At the end of each arm of a drone, this part joins a 70 mm carbon tube to two motors and two speed controllers. From the tube's axis, the motor plates, 99.8 mm wide and 100 mm long, sit 40 mm above and 40 mm below, each held from both sides by M5 screws 36 mm fore and aft of the rotor axis and 6 mm beyond the plate's seat; a controller bolts to each side with four M4 screws, 82.25 by 48 mm apart, and covers close both ends with M4 at 50 mm sideways and 34 mm up and down. The tube ends 20 mm past the rotor axis and its leads turn from there to both sides; the motors lift 610 and 440 N and twist with up to 42 N m, in rain, and 400 are needed a year.

Nearly everything here runs parallel to the tube, so the shape is one section, and 400 pieces of 130 mm need only 52 m of extrusion a year. Milled from solid, each would start as a 5.2 kg block.

The section in 6063-T6 is a ring for the tube, tied by webs to two 5 mm side walls. The walls run on above and below as rails 100 mm apart, between which the motor plates sit on 2.5 mm decks. Ring and rails are extruded with 0.6 mm of stock and machined to fit. The seat is bored to 70.3 mm for a glue line and holds 98 mm of tube, with a cross bolt through both.

Ahead of the tube I mill out a room 86 by 74 mm and a notch 40 mm high, open to both sides, for the leads. Windows of 62 by 36 mm, hidden behind the controllers, save about 60 g.

The model, in FreeCAD:

```python
"""Pod bracket."""

import math
import FreeCAD as App
import Part
from FreeCAD import Vector

TUBE_SEAT = 70.3
TUBE_PIN_HOLE = 6.1  # for the M6 cross bolt
POD_BACK, POD_FRONT, POD_TUBE_END, POD_BOLT_AT = -78, 52, 20, -64
POD_W, POD_WALL, POD_DECK, POD_RAIL, POD_LIP, POD_RING_R = 55, 5, 40, 54, 68, 37.7
POD_NOTCH, POD_ROOM = 20, (86, 74)  # half height of the cable notch ahead of the tube, and the room in which the leads turn
POD_WINDOW_AT, POD_WINDOW, POD_CORNER_R = -29, (62, 36), 8.5  # in the side walls, behind the controllers
RAIL_SCREWS_X, RAIL_SCREW_Z = (-36, 36), 6
COVER_SCREWS = [(y, z) for y in (-50, 50) for z in (-34, 34)]
ESC_SCREWS = [(x, z) for x in (-70.25, 12) for z in (-24, 24)]
PITCH = {3: 0.5, 4: 0.7, 5: 0.8, 6: 1, 8: 1.25, 10: 1.5, 12: 1.75}
CLEARANCE = {3: 3.4, 4: 4.5, 5: 5.5, 6: 6.6, 8: 9, 10: 11, 12: 13}
DOWN = (0, 0, -1)
SIDES = (-1, 1)


def both_sides(half):
    """A closed outline from its half at +x."""
    return [*half, *((-x, *rest) for x, *rest in reversed(half))]


def bores(shape, table):
    """Cuts the holes; a blind tapped one is drilled three pitches deeper than its thread."""
    for at, way, d, depth, kind in table:
        shape = shape.cut(Part.makeCylinder(d / 2, depth, Vector(*at), Vector(*way)))
        if kind == "blind tap":
            drill = round(d - PITCH[d], 1)
            shape = shape.cut(Part.makeCylinder(drill / 2, depth + 3 * PITCH[d], Vector(*at), Vector(*way)))
    return shape


def arc(center, start, end, radius):
    """The shorter arc from start to end."""
    middle = center + ((start - center) + (end - center)).normalize() * radius
    return Part.Arc(start, middle, end).toShape()


def rounded(points, radius):
    """The edges of an open polyline, its inner corners rounded."""
    edges = []
    start = points[0]
    for before, corner, after in zip(points, points[1:], points[2:]):
        u = (before - corner).normalize()
        v = (after - corner).normalize()
        half = u.getAngle(v) / 2
        setback = radius / math.tan(half)
        center = corner + (u + v).normalize() * (radius / math.sin(half))
        edges.append(Part.LineSegment(start, corner + u * setback).toShape())
        edges.append(arc(center, corner + u * setback, corner + v * setback, radius))
        start = corner + v * setback
    edges.append(Part.LineSegment(start, points[-1]).toShape())
    return edges


def rounded_box(size, corner, axis, radius):
    """A box whose edges along the axis are rounded."""
    box = Part.makeBox(*size, corner)
    along = [e for e in box.Edges if abs(e.tangentAt(e.FirstParameter).dot(axis)) > 0.9]
    return box.makeFillet(radius, along)


def quartered(quarter):
    """A closed outline from its quarter at +x, +y, listed from the top toward the side."""
    return both_sides([*quarter, *((x, -y, *rest) for x, y, *rest in reversed(quarter))][::-1])


def pod_void(sy, sz, length, radius=0.8):
    """The hollow between the ring, a side wall and the deck, on the sides sy and sz."""
    inner, floor, top = POD_W - POD_WALL, 1.2, POD_DECK - 2.5
    # centres of the fillets that touch the ring
    reach = POD_RING_R + radius
    low = Vector(0, sy * math.sqrt(reach**2 - (floor + radius)**2), sz * (floor + radius))
    high = Vector(0, sy * math.sqrt(reach**2 - (top - radius)**2), sz * (top - radius))
    low_on_ring = low * (POD_RING_R / reach)
    high_on_ring = high * (POD_RING_R / reach)
    foot = Vector(0, low.y, sz * floor)
    head = Vector(0, high.y, sz * top)
    corners = [Vector(0, sy * y, sz * z) for y, z in ((inner, floor), (inner, 27), (inner - 6, 31), (inner - 6, top))]
    edges = rounded([foot, *corners, head], radius)
    edges.append(arc(high, head, high_on_ring, radius))
    edges.append(arc(Vector(0, 0, 0), high_on_ring, low_on_ring, POD_RING_R))
    edges.append(arc(low, low_on_ring, foot, radius))
    void = Part.Face(Part.Wire(edges)).extrude(Vector(length, 0, 0))
    void.translate(Vector(POD_BACK, 0, 0))
    return void


def pod_body():
    """An extruded section: a ring for the tube between two side walls, whose ends are the rails for the motor plates."""
    inner = POD_W - POD_WALL
    length = POD_FRONT - POD_BACK
    points = quartered([(inner, POD_DECK), (inner, POD_RAIL), (POD_LIP, POD_RAIL), (POD_LIP, POD_RAIL - 3), (POD_W, POD_RAIL - 3)])
    section = [Vector(POD_BACK, y, z) for y, z in points]
    body = Part.Face(Part.makePolygon(section + section[:1])).extrude(Vector(length, 0, 0))
    for sy in SIDES:
        for sz in SIDES:
            body = body.cut(pod_void(sy, sz, length))
    return body.cut(Part.makeCylinder(TUBE_SEAT / 2, length, Vector(POD_BACK, 0, 0), Vector(1, 0, 0)))


# mouth, way, diameter, depth, kind
POD_HOLES = [((POD_BOLT_AT, 0, POD_DECK), DOWN, TUBE_PIN_HOLE, 2 * POD_DECK, "drill"),
             *(((x, s * POD_W, z), (0, -s, 0), 4, POD_WALL, "tap") for s in SIDES for x, z in ESC_SCREWS),
             *(((x, s * POD_W, t * (POD_DECK + RAIL_SCREW_Z)), (0, -s, 0), CLEARANCE[5], POD_WALL, "drill") for s in SIDES for t in SIDES for x in RAIL_SCREWS_X),
             *(((x, y, z), (way, 0, 0), 4, 11, "blind tap") for x, way in ((POD_BACK, 1), (POD_FRONT, -1)) for y, z in COVER_SCREWS)]

bracket = pod_body()
bracket = bracket.cut(Part.makeBox(POD_FRONT, 2 * POD_LIP, 2 * POD_NOTCH, Vector(POD_TUBE_END + 2, -POD_LIP, -POD_NOTCH)))
room_w, room_h = POD_ROOM
bracket = bracket.cut(rounded_box((POD_FRONT, room_w, room_h), Vector(POD_TUBE_END + 2, -room_w / 2, -room_h / 2),
                                  Vector(1, 0, 0), POD_CORNER_R))
window_l, window_h = POD_WINDOW
for s in SIDES:
    y = min(s * POD_W, s * (POD_W - POD_WALL - 1))
    bracket = bracket.cut(rounded_box((window_l, POD_WALL + 1, window_h), Vector(POD_WINDOW_AT - window_l / 2, y, -window_h / 2),
                                      Vector(0, 1, 0), POD_CORNER_R))
bracket = bracket.cut(Part.makeCone(TUBE_SEAT / 2 + 0.8, TUBE_SEAT / 2, 0.8, Vector(POD_BACK, 0, 0), Vector(1, 0, 0)))
bracket = bores(bracket, POD_HOLES)

result = bracket.removeSplitter()
Part.show(result)
```
